A small robot platform is an open cube: two rectangular frames joined by four corner posts. It hangs on ropes, so every gram counts. Forty posts a year.

Datum: the cube's sharp upright edge at this corner; x and y inward.

- Each frame has a corner recess 1.5 mm deep that reaches 16 mm inward both ways, with a 3.5 mm radius in its inner corner. The recess floors face each other 85 mm apart.
- One M3 screw comes through each frame at x 12, y 12, and reaches 5.7 mm into the post.
- The frames' outer corners are chamfered by 7 mm.
- A rope pulls on each frame corner with up to 300 N, of which 290 N can act along the post, 34 mm outside the screw's line. The frame shares that moment.

The post is a 16 mm square block, 85 mm long, that fills the recesses, so the frames locate it and it can't turn on its single screw. It is milled from 7075: light, and strong enough for small threads. The outer edge has the frames' 7 mm chamfer, which makes the corner flush.

Taken by the post alone, the offset pull would give 290 x 34 = 9.9 Nm, about 25 MPa across the diagonal, so the section is ample. The M3 joint is the weak link: it relies on the frame's share, and needs a pull test.

Each end is tapped M3, 8 mm deep, against the 5.7 mm that the screw uses.

The inner edge has a 2.5 mm chamfer for the recess's rounded corner. It clears the middle of the 3.5 mm radius, but its two edges still touch by 0.14 mm and need easing with a file at fitting.

The part in build123d (millimetres):

```python
"""Cube post. Its origin lies on the line of its two screws, halfway up; x and y run outward, against the brief's."""

import math
from build123d import *

PITCH = {2.5: 0.45, 3: 0.5, 4: 0.7, 5: 0.8, 6: 1.0, 8: 1.25, 10: 1.5, 12: 1.75}
TAP_DRILL = {3: 2.5, 4: 3.3, 5: 4.2, 6: 5.0}
CUBE_H = 104
FRAME_T = 11
CUBE_CHAMFER = 7
CUBE_POST, RECESS, POST_EASE, POST_SCREW_IN = 16, 1.5, 2.5, 12
CUBE_POST_L = CUBE_H - 2 * (FRAME_T - RECESS)
DOWN = (Align.CENTER, Align.CENTER, Align.MAX)
Z = Vector(0, 0, 1)


def level(z, points=((0, 0),)):
    return [(x, y, z) for x, y in points]


def at(origin, normal=Z, x_dir=None):
    return Plane(origin, x_dir=x_dir, z_dir=normal).location


def facing(normal, points):
    """Places on a face that looks along normal: the features below go into it."""
    return Locations(*[at(p, normal) for p in points])


def hole(d, depth):
    Cylinder(d / 2, depth, align=DOWN, mode=Mode.SUBTRACT)


def tapped(m, depth):
    """A blind thread, over a core hole that goes three pitches deeper and ends in the drill's point."""
    core, deep = TAP_DRILL[m], depth + 3 * PITCH[m]
    hole(m, depth)
    hole(core, deep)
    with Locations((0, 0, -deep)):
        Cone(0, core / 2, core / 2 * math.tan(math.radians(20)), align=DOWN, mode=Mode.SUBTRACT)


def block(x0, x1, y0, y1, z0, z1, mode=Mode.ADD):
    with Locations(((x0 + x1) / 2, (y0 + y1) / 2, (z0 + z1) / 2)):
        Box(abs(x1 - x0), abs(y1 - y0), abs(z1 - z0), mode=mode)


CUBE_POST_THREAD = 8

inner, outer = POST_SCREW_IN - CUBE_POST, POST_SCREW_IN
with BuildPart() as post:
    block(inner, outer, inner, outer, -CUBE_POST_L / 2, CUBE_POST_L / 2)
    edges = post.edges().filter_by(Axis.Z).sort_by(Axis((0, 0, 0), (1, 1, 0)))
    chamfer(edges[-1], CUBE_CHAMFER)
    chamfer(post.edges().filter_by(Axis.Z).sort_by(Axis((0, 0, 0), (1, 1, 0)))[0], POST_EASE)
    for side in (-1, 1):
        with facing(Z * side, level(side * CUBE_POST_L / 2)):
            tapped(3, CUBE_POST_THREAD)

result = post.part
```
